Four legs carry the upper body of a disinfection robot over its electronics. Design the leg.

Take the lower plate's top face as zero. That plate is 4 mm steel; the shelf above is 5 mm steel with its underside at 211 mm. Both have a 5.5 mm hole on the leg's axis. The legs stand 190 mm apart across the robot and 120 mm along it.

A drip pan hangs on the legs by collars, 21 mm square inside, which slide down from above and end up between 81 and 113 mm. Each collar is held by an M4 screw at 106 mm, and the pan's height must be adjustable on assembly.

With a full tank each leg carries 86 N. A 50 N push at 1 m above the floor adds 160 N, or with the tank empty lifts the leg with 113 N, and pushes it sideways with 13 N. 1,200 a year.

A stock 20 × 20 slot profile in 6063 aluminium answers nearly everything here. It passes through the 21 mm collar, and its 6 mm slots take an M4 slot nut at any height, so the pan can be adjusted without drilling.

The section is about 180 mm², so the worst compression of 86 + 160 = 246 N gives 1.4 MPa. Strength does not decide the size; collar and slot do.

The profile has a 4.2 mm core hole on its axis, right where the plates have their holes. Tapped M5 and 16 mm deep at both ends, it takes one screw through each plate, with no brackets or welding.

The leg is sawn to 211 mm. All four must be equally long and square at the ends, because the shelf rests on them directly. No other machining is needed.

CAD program (CadQuery, mm):

```python
"""Leg."""

import cadquery as cq

PLATE_T = 4
UPPER_Z = 230
SHELF_Z = 445
UPPER_TOP = UPPER_Z + PLATE_T

SLOT = [(-3, 10), (-3, 8.2), (-5.6, 8.2), (-5.6, 6.9), (-2.6, 3.9), (2.6, 3.9), (5.6, 6.9), (5.6, 8.2), (3, 8.2), (3, 10), (9.2, 10), (10, 9.2)]
PROFILE_OUTLINE = [p for x, y in ((1, 0), (0, -1), (-1, 0), (0, 1)) for p in [(u * x - v * y, u * y + v * x) for u, v in SLOT]]
PROFILE_CORE, THREAD_DEPTH = 4.2, 16


def frame_bar(length):
    return (
        cq.Workplane("XY")
        .polyline(PROFILE_OUTLINE)
        .close()
        .extrude(length)
        .faces(">Z")
        .workplane()
        .hole(PROFILE_CORE)
        .faces(">Z")
        .workplane()
        .hole(5, THREAD_DEPTH)
        .faces("<Z")
        .workplane()
        .hole(5, THREAD_DEPTH)
    )


def make_leg():
    return frame_bar(SHELF_Z - UPPER_TOP)


result = make_leg()
```
